Please design the sheet that closes the left end of the machine's cabinet and carries an emergency stop there. The end face is 650 mm deep and 697 mm high, up to the underside of the deck. Behind it stand two 50 mm square uprights, flush with the front and rear edges, and a 50 mm tie along the bottom. Between the uprights the top is open. The stop is a standard 22 mm device. Its centre lies 300 mm from the front edge and 580 mm above the lower edge, and it is pressed with about 30 N. The space behind it is free for 100 mm. The panel must come off for service. It works indoors among dust and resin, and we need 60 a year.

The panel covers the whole end, 650 x 697 mm, so its edges finish flush with the frame. It is DC01 sheet, 1.21 mm thick, laser-cut, folded once and painted. With uprights and a tie behind three edges, folds there would add work for little gain. The top edge is free between the uprights, and does need one.

Four M5 screws hold it, through 5.5 mm holes. They stand 37 mm from the front and rear edges, well over the hollow of each 50 mm tube, where threaded inserts fit. Their heights are 113.5 and 593.5 mm. The upper pair is almost level with the stop button, but the nearer screw is 263 mm away from it, so the screws don't hold the sheet where it is pushed.

The button sits in a 22.5 mm hole. Nothing backs the sheet there, and with a flat top edge a press of 30 N bows it in by about 8 mm. It strikes nothing, because the space behind is free, but that is too soft for an emergency stop. So the top edge has a 20 mm fold inward, 540 mm long between the uprights and 1 mm below the deck. That cuts the give to about 2 mm. The fold stays 5 mm clear of each upright, so the panel still pulls straight off. A relief cut at each of its ends, 2 mm wide and 5 mm deep, parts the bend from the flat sheet beside it. Corners have a 3 mm radius.

The part in CadQuery (millimetres):

```python
"""End panel."""

import cadquery as cq

THIN = 1.21
CLEAR = {3: 3.4, 4: 4.5, 5: 5.5, 6: 6.6, 8: 9, 10: 11}
CAB_BOTTOM = 90
CAB_TOP = 787
CAB_D = 650
TUBE = 50
TOP_RAIL_H = 40
POST_Y = (TUBE / 2, CAB_D - TUBE / 2)
POST_H = CAB_TOP - TOP_RAIL_H - CAB_BOTTOM - TUBE
POST_Z = CAB_BOTTOM + TUBE + POST_H / 2
POST_HOLE, POST_HOLE_Z = 12, 240
ESTOP_AT = (300, 670)  # from the front edge and from the floor, which is CAB_BOTTOM below the panel
BUTTON_HOLE = 22.5  # 22 mm pilot devices
FOLD, FOLD_L, FOLD_GAP = 20, 540, 1  # stiffens the top edge: depth from the outer face, length, gap under the deck
RELIEF_W, RELIEF_H = 2, 5  # cuts at the ends of the fold
COLUMN_SCREWS = [
    (y, POST_Z - CAB_BOTTOM + dz)
    for y in (POST_Y[0] + POST_HOLE, POST_Y[1] - POST_HOLE)
    for dz in (-POST_HOLE_Z, POST_HOLE_Z)
]

height = CAB_TOP - CAB_BOTTOM
root, crest = height - RELIEF_H, height - FOLD_GAP

fold = (
    cq.Workplane("XZ", origin=(0, CAB_D / 2, 0))
    .moveTo(0, root)
    .lineTo(0, crest - 2 * THIN)
    .tangentArcPoint((THIN, crest - THIN), relative=False)
    .lineTo(FOLD - THIN, crest - THIN)
    .lineTo(FOLD - THIN, crest)
    .lineTo(THIN, crest)
    .tangentArcPoint((-THIN, crest - 2 * THIN), relative=False)
    .lineTo(-THIN, root)
    .close()
    .extrude(FOLD_L / 2, both=True)
)

panel = (
    cq.Workplane("YZ")
    .rect(CAB_D, height, centered=False)
    .extrude(-THIN)
    .edges("|X")
    .fillet(3)
    .faces(">X")
    .workplane(origin=(0, 0, 0))
    .pushPoints(COLUMN_SCREWS)
    .hole(CLEAR[5])
    .pushPoints([(ESTOP_AT[0], ESTOP_AT[1] - CAB_BOTTOM)])
    .hole(BUTTON_HOLE)
    .pushPoints([(CAB_D / 2, height - RELIEF_H / 2)])
    .rect(FOLD_L + 2 * RELIEF_W, RELIEF_H)
    .cutThruAll()
    .union(fold)
)

result = panel
```
